The service door in a robot's side skirt is held by magnets and pulled off by hand. It needs something on the frame to hold on to, at two places along its length.

Heights are below the underside of the frame's 4 mm base plate:
- At each place, two magnets of 10 mm diameter meet an upright face, 84 and 120 mm down.
- Between them, 102 mm down, an 8 mm peg on the door must be located.
- That face lies 244 mm from the robot's middle. The base plate has 4.5 mm holes 212 and 223 mm from the middle, reached from above.
- A frame rib stands between, 222 to 226 mm from the middle; its opening is 22 mm wide and 5.5 mm high under the plate.
- The door is pulled with up to 50 N at each place.
- Wet floor below. 2,000 a year.

Magnets need iron, so this is mild steel: a 20 mm wide strip, 4 mm thick, laser-cut and bent once to an angle. It is powder coated against splashes.

The short leg lies under the base plate and passes the rib's opening with 1 mm to spare each side. It has two tapped M4 holes, so screws go in from above and no nut has to be held underneath. The angle can be replaced if a cart bends it.

The long leg hangs 130 mm down and ends 10 mm below the lower magnet's middle, so both magnets bear fully. Pulled with 50 N at the peg, it bends with 50 × 100 = 5 N m. The weakest section, across the outer screw's hole, then sees about 117 MPa.

The peg's hole is 8.8 mm. That leaves 0.4 mm all round for the coat and for placing the door by hand; the peg carries sideways knocks, and the magnets only pull.

CAD program (CadQuery, mm):

```python
"""Door strike. The steel angle that the door's magnets hold on to.

x points outward, and x = 0 lies 240 from the robot's middle; z = 0 is the base plate's underside. FRAME_Z, UNDER_Z and MAGNET_Z are heights above the floor."""

import cadquery as cq

PLATE = 4
FRAME_Z = 176  # top of the base plate
UNDER_Z = FRAME_Z - PLATE
STRIKE_Y = (240, 476)
MAGNET_Z = (52, 88)

DOOR_PEGS = [(y, sum(MAGNET_Z) / 2) for y in STRIKE_Y]
DOOR_PEG_D = 8
STRIKE_HOLES = [(-28, 0), (-17, 0)]

foot = MAGNET_Z[0] - 10 - UNDER_Z

p = (
    cq.Workplane("XZ")
    .polyline([(PLATE, foot), (PLATE, 0), (-36, 0), (-36, -PLATE), (0, -PLATE), (0, foot)])
    .close()
    .extrude(10, both=True)
)
# inside bend radius is PLATE
p = p.edges("|Y").edges(cq.selectors.NearestToPointSelector((PLATE, 0, 0))).fillet(2 * PLATE)
p = p.edges("|Y").edges(cq.selectors.NearestToPointSelector((0, 0, -PLATE))).fillet(PLATE)

p = p.cut(cq.Workplane("XY").pushPoints(STRIKE_HOLES).circle(4 / 2).extrude(-PLATE))
p = p.cut(
    cq.Workplane("YZ")
    .center(0, DOOR_PEGS[0][1] - UNDER_Z)
    .circle((DOOR_PEG_D + 0.8) / 2)
    .extrude(PLATE)
)

result = p
```
